- Hub for a cart wheel of 200 mm diameter and 48 mm width, with a solid foam tyre that is cast round it and must not creep off.
- Datum: the wheel's middle plane; plus is outboard.
- It turns on two 6001 bearings, 28 mm outside and 8 mm wide. One lies from -24 to -16 mm, the other from +5 to +13 mm.
- The bearings are pushed in at assembly and must stay tight at 60 °C.
- Wheel load: 650 N, with knocks from stairs and sills.
- Low cost matters more than looks, but the outer side is in full view.
- Two per cart, which makes 20,000 a year.

Polypropylene is cheap, tough against knocks and easy to mould. It also grows more than steel: from 20 to 60 °C a 28 mm seat opens by about 0.16 mm against the bearing. So the seats are moulded 0.24 mm tight at mid-depth. With ±0.08 mm of scatter at least 0.16 mm is left cold, and a new hub still grips hot. At 60 °C the loosest one does so only in the deeper half of its seats, which their draft of 0.5 degrees makes up to 0.06 mm tighter than at mid-depth. A 0.6 mm lead-in starts each bearing, and a shoulder stops it.

The rim is 136 mm in diameter, with a groove 8 mm deep between two flanges, so the cast tyre is held sideways. Two slides in the mould form that groove.

A solid web 26 mm thick would sink and cool slowly. Four pockets open outward and four inward, in turn, each leaving a floor of 3 mm. The web then folds back and forth between boss and rim with nearly one wall thickness, which keeps it stiff. The boss round the bearings has about 3 mm too. The pockets have 1 degree of draft and rounded corners.

The part in CadQuery (millimetres):

```python
"""Rear hub. Pockets open outward and inward in turn, so that the web keeps one wall; the bearing seats are moulded to size."""

import cadquery as cq
from math import asin, cos, radians, sin, tan

TYRE_STEP = 1.5
RIM_R, RIM_HALF, RIM_SEAT, RIM_LIP = 68, 24, 60, 3
HUB_WALL, HUB_FACE, HUB_BOSS, DRAFT = 3, 13, 34, 1
POCKETS = 4
POCKET_ANGLE = 54
LEDGE_R, LEDGE_Z, LEDGE_W = 58.5, 19.5, 3  # a step round the inside of each flange
BEARING_D = 28
BEARING_W = 8
SEAT_D = BEARING_D - 0.24
SEAT_DRAFT = 0.5
SEAT_LEAD = 0.6
SEAT_FLOORS = BEARING_W - RIM_HALF, HUB_FACE - BEARING_W


def outline(points):
    """A face through (x, y) points; a third number rounds that corner."""
    corners = [p[:2] for p in points]
    face = cq.Sketch().polygon([*corners, corners[0]])
    for x, y, r in (p for p in points if len(p) == 3):
        face = face.reset().vertices(cq.selectors.NearestToPointSelector((x, y, 0))).fillet(r)
    return face.reset()


def turned(points):
    """An outline of (r, z) points revolved about z."""
    return cq.Workplane("XZ").placeSketch(outline(points)).revolve(360, (0, 0, 0), (0, 1, 0))


def both_sides(points):
    """A half outline, followed by its mirror image in z."""
    return points + [(r, -z, *rest) for r, z, *rest in reversed(points) if z]


def seat():
    """The groove between a rim's flanges, from the flange's edge inward."""
    inner, step = RIM_HALF - RIM_LIP, RIM_R - RIM_LIP
    return [(RIM_R, inner), (step, inner - 0.3), (RIM_SEAT, inner - 1.5 * (step - RIM_SEAT))]


def pocket(angle, inset):
    """A sector between the rear hub's boss and rim, centred on +x, with its sides set in by inset."""
    near, far = HUB_BOSS / 2 + 0.2, RIM_SEAT - HUB_WALL - 0.5
    near_half, far_half = (radians(angle / 2) - asin(inset / r) for r in (near, far))
    sector = (
        cq.Workplane("XY")
        .moveTo(far * cos(far_half), -far * sin(far_half))
        .threePointArc((far, 0), (far * cos(far_half), far * sin(far_half)))
        .lineTo(near * cos(near_half), near * sin(near_half))
        .threePointArc((near, 0), (near * cos(near_half), -near * sin(near_half)))
        .close()
    )
    return cq.Sketch().face(sector.val()).vertices().fillet(HUB_WALL / 2).reset()


boss, bore, (inner, outer) = HUB_BOSS / 2, SEAT_D / 2, SEAT_FLOORS
ledge = [(LEDGE_R, LEDGE_Z, 1.5), (LEDGE_R + LEDGE_W, LEDGE_Z + 1, 1)]
flange = [(RIM_SEAT - HUB_WALL, HUB_FACE), *ledge, (RIM_R - 5, RIM_HALF, 2), (RIM_R, RIM_HALF, TYRE_STEP), *seat()]
lean = (BEARING_W - SEAT_LEAD) / 2 * tan(radians(SEAT_DRAFT))
seats = [(bore + SEAT_LEAD, -RIM_HALF), (bore + lean, SEAT_LEAD - RIM_HALF), (bore - lean, inner), (bore - 1.4, inner),
         (bore - 1, outer), (bore - lean, outer), (bore + lean, HUB_FACE - SEAT_LEAD), (bore + SEAT_LEAD, HUB_FACE)]
pockets = [(1, 0, pocket(POCKET_ANGLE, 0)), (-1, 180 / POCKETS, pocket(360 / POCKETS - POCKET_ANGLE, HUB_WALL - 0.5))]

hub = turned([*both_sides(flange), (boss, -HUB_FACE), (boss - 0.2, -RIM_HALF), *seats])
for way, start, sector in pockets:
    core = (
        cq.Workplane(cq.Plane((0, 0, way * HUB_FACE), (1, 0, 0), (0, 0, -way)))
        .placeSketch(sector)
        .extrude(2 * HUB_FACE - HUB_WALL, taper=DRAFT)
        .faces("<Z" if way > 0 else ">Z")
        .edges()
        .fillet(0.8)
    )
    for i in range(POCKETS):
        hub = hub.cut(core.rotate((0, 0, 0), (0, 0, 1), start + i * 360 / POCKETS))

result = hub
```
